This plate carries a restaurant robot's chassis, 28 mm above mopped floors; 1,500 a year. From the drive wheels' midpoint (x across, y back) it takes:
two pivot forks at (±146, −100), 300 N each, M6 screws 32 apart both ways, 6 mm dowels at y −116 and −84; M6 columns at (±100, −88), (±205, 112), (±146, 65); castor bridges at (±105, 178), 160 N each with 22 mm trail, M5 screws 156 × 40 apart; M5 at (±54, −47), (±54, 63), (±56, 243), (±56, 256); M4 at (±55, −257), (±201, −187), (±24, −232), (±16, −259); 4 mm dowels, pressed in, at (±232, −123). Castors sweep 110 mm circles there and at (±105, −188), where they also shift 6 fore and aft, and 4 further back. Wheels 165 across, from x ±173 at their screw heads, and 50 mm clamps, from ±129, drop out. Covers leave x ±241, y −272 to 271.

Everything meets this part on one level, so a flat plate does: 6 mm S235, laser cut, then tapped and drilled in a jig, with the holes for the 4 mm dowels reamed to H7, and powder coated against mop water. Threads and dowel holes are plugged for that: a coat of 0.07 mm would close the 6.1 mm holes to 5.96. Six millimetres gives M5 a thread of 1.2 diameters without nuts underneath.

The wheels decide the outline. Each side notch begins at x 171 and is 184 long, which leaves 9.5 mm before and behind the tyre as it drops out. A narrower notch, 54 wide, runs in to x 126 for the clamp. Between these two the plate is 252 mm wide. If it alone took the rear castors' load, it would see most at the front end of this neck, y −27: 320 N × (178 + 22 + 27) mm = 73 Nm on 252 × 6² / 6 = 1,512 mm³, or 48 MPa.

The rear castors turn in 114 mm holes. The front ones need slots, 114 + 12 + 4 = 130 long, set 2 mm back. The sides are cut straight at x ±239, inside the room that the covers leave. So is the back edge, at y 270: left round, it would reach y 271, where the rear cover begins, and the coating or a small cutting error would make them touch. The cut leaves 1 mm.

The part in CadQuery (millimetres):

```python
"""Floor plate."""

from math import asin, cos, hypot, pi, sin, sqrt
import cadquery as cq

CLEAR = {3: 3.4, 4: 4.5, 5: 5.5, 6: 6.6}  # ISO 273 clearance holes
DOWEL = 6
SMALL_DOWEL = 4
DOWEL_PLAY = 0.1
WIDTH, LENGTH = 525, 558
PLAN_R, CORNER_R = 500, 170
TAIL_X = 56
WING_DOWEL = (232, -123)
BASE_T = 6
FLOOR_INSET = 8
FLOOR_HALF = 239
FLOOR_BACK = 270  # the rear cover begins at 271
POSTS = [(100, -88), (205, 112)]
BUMPER_SCREWS = [(55, -257), (201, -187)]
TAIL_FOOT_Y = (243, 256)
CAGE_MIDDLE = 8
CAGE_SCREWS = [(54, y) for y in (-55, 55)]
SENSOR_SCREWS = [(-16, -259), (16, -259)]
WHEEL_NOTCH, AXLE_NOTCH = (171, 92), (126, 27)  # wheel, shaft and clamp come out downward
CASTOR_X = 105
CASTOR_Y = (-188, 178)
CASTOR_WAY = 114
CASTOR_SWAY = 6  # the front castors move so far fore and aft with their suspension
CASTOR_OVERRUN = 4  # and so much further aft as its rubber stops give
BRIDGE_SCREWS = (156, 40)
ROLLER_Y = -232
ROLLER_HOLES = 48
ARM_X = 146
PIVOT_Y = -100
FORK_SCREWS = 32
ROD_Y = 65


def both(points):
    """The points and their mirror images across x = 0."""
    return [(side * x, y) for x, y in points for side in (-1, 1)]


def grid(across, along, at=(0, 0)):
    """The four corners of a hole pattern."""
    return [(at[0] + i * across / 2, at[1] + k * along / 2) for i in (-1, 1) for k in (-1, 1)]


def three_arc_plan(inset=0):
    """Start, middle and end of the corner arc of the base's plan, moved inset inward."""
    side_x, end_y, reach = WIDTH / 2 - PLAN_R, LENGTH / 2 - PLAN_R, PLAN_R - CORNER_R
    chord = hypot(side_x, end_y)
    rise = sqrt(reach**2 - chord**2 / 4) / chord
    centre_x, centre_y = side_x / 2 - end_y * rise, end_y / 2 - side_x * rise
    a, b = asin(centre_y / reach), asin(centre_x / reach)
    radius = CORNER_R - inset
    return [(centre_x + radius * cos(t), centre_y + radius * sin(t)) for t in (a, (pi / 2 + a - b) / 2, pi / 2 - b)]


def shifted(points, du, dv):
    return [(u + du, v + dv) for u, v in points]


def castor_centres():
    return both([(CASTOR_X, y) for y in CASTOR_Y])


def bridge_screws():
    return [point for centre in castor_centres()[2:] for point in grid(*BRIDGE_SCREWS, centre)]


def fork_screws():
    return both(grid(FORK_SCREWS, FORK_SCREWS, (ARM_X, PIVOT_Y)))


def fork_dowels():
    return [(side * ARM_X, PIVOT_Y + end * FORK_SCREWS / 2) for side in (-1, 1) for end in (-1, 1)]


def roller_screws():
    return both([(ROLLER_HOLES / 2, ROLLER_Y)])


def column_screws():
    return both([*POSTS, (ARM_X, ROD_Y)])


def cage_screws():
    return both(shifted(CAGE_SCREWS, 0, CAGE_MIDDLE))


def tail_feet():
    return both([(TAIL_X, y) for y in TAIL_FOOT_Y])


(x, y), (axle_x, axle_y) = WHEEL_NOTCH, AXLE_NOTCH
half = [(300, y), (x, y), (x, axle_y), (axle_x, axle_y)]
notch = (
    cq.Workplane("XY")
    .polyline(half + [(u, -v) for u, v in half[::-1]])
    .close()
    .extrude(BASE_T)
)
notch = notch.edges("|Z").edges("not(>Y or <Y)").fillet(6)
notch = notch.edges("|Z").edges(">Y or <Y").edges("<X").fillet(12)

(x1, y1), (xm, ym), (x2, y2) = three_arc_plan(FLOOR_INSET)
side, end = WIDTH / 2 - FLOOR_INSET, LENGTH / 2 - FLOOR_INSET
plate = (
    cq.Workplane("XY")
    .moveTo(x1, -y1)
    .threePointArc((side, 0), (x1, y1))
    .threePointArc((xm, ym), (x2, y2))
    .threePointArc((0, end), (-x2, y2))
    .threePointArc((-xm, ym), (-x1, y1))
    .threePointArc((-side, 0), (-x1, -y1))
    .threePointArc((-xm, -ym), (-x2, -y2))
    .threePointArc((0, -end), (x2, -y2))
    .threePointArc((xm, -ym), (x1, -y1))
    .close()
    .extrude(BASE_T)
)
plate = plate.intersect(
    cq.Workplane("XY")
    .box(2 * FLOOR_HALF, LENGTH, BASE_T, centered=(True, False, False))
    .translate((0, FLOOR_BACK - LENGTH, 0))
)
plate = plate.cut(notch).cut(notch.rotate((0, 0, 0), (0, 0, 1), 180))
plate = (
    plate.edges("|Z")
    .filter(lambda e: abs(abs(e.Center().y) - y) < 0.01 and abs(e.Center().x) > x + 20)
    .fillet(6)
)

castors = (
    cq.Workplane("XY")
    .pushPoints(shifted(castor_centres()[:2], 0, CASTOR_OVERRUN / 2))
    .slot2D(CASTOR_WAY + 2 * CASTOR_SWAY + CASTOR_OVERRUN, CASTOR_WAY, 90)
    .extrude(BASE_T)
    .pushPoints(castor_centres()[2:])
    .circle(CASTOR_WAY / 2)
    .extrude(BASE_T)
)
plate = plate.cut(castors)

for points, diameter in (
    (column_screws() + fork_screws(), CLEAR[6]),
    (fork_dowels(), DOWEL + DOWEL_PLAY),
    (bridge_screws() + cage_screws() + tail_feet(), 5),
    (both(BUMPER_SCREWS) + roller_screws() + SENSOR_SCREWS, 4),
    (both([WING_DOWEL]), SMALL_DOWEL),
):
    plate = plate.faces(">Z").workplane(origin=(0, 0, 0)).pushPoints(points).hole(diameter)

result = plate
```
